Beside a soldering iron, a wire-guiding needle is aimed by hand and then locked, and this part is the upright on which it hangs. A ring on the iron clamps it over 5 mm of its length, 27 mm from the iron's axis; 49.5 mm below the ring's middle it carries a joint 8 mm across, and each grips it with an M3 screw. The needle's end lies 44 mm below that joint's middle and 23 mm to the side of the rod. Users want at least 10 mm of height adjustment, the needle may be pushed sideways with about 5 N, the iron's barrel runs at 200 °C amid flux fumes, and the need is 800 a year.

Both clamps must slide and turn on it, so it is a plain round bar: 4 mm ground stainless 303, sawn to 71 mm, faced, chamfered 0.4 mm and passivated. Stainless stands the flux and heat, and the ground surface needs no turning.

The free length from the ring's lower face to the joint is 47 mm. A 5 N push on the needle's end, 91 mm below that face, bends and twists a 4 mm bar so far that this end moves about 0.5 mm, at about 73 MPa. That is a quarter of the width of a 2 mm solder joint while the push lasts, but the stress is well below the steel's yield point of about 200 MPa, so the bar springs back. A 4 mm bar also leaves 2 mm of metal on each side within the 8 mm joint.

The rod ends 2 mm below the joint and stands 13 mm above the ring, which gives the height adjustment. There are no flats or grooves, because either would fix the angle that the user wants to choose.

CAD program (CadQuery, mm):

```python
"""Needle rod. It stands on the origin: the joint's middle is at z = 6, the ring's middle at z = 55.5."""

import cadquery as cq

ARM_D = 4
ARM_Z = (-137, -66)  # heights of its ends from the pivot on which the iron tilts; only their difference counts here

d = ARM_D
length = ARM_Z[1] - ARM_Z[0]
edge = 0.4

result = (
    cq.Workplane("XY")
    .circle(d / 2)
    .extrude(length)
    .edges("%CIRCLE")
    .chamfer(edge)
)
```
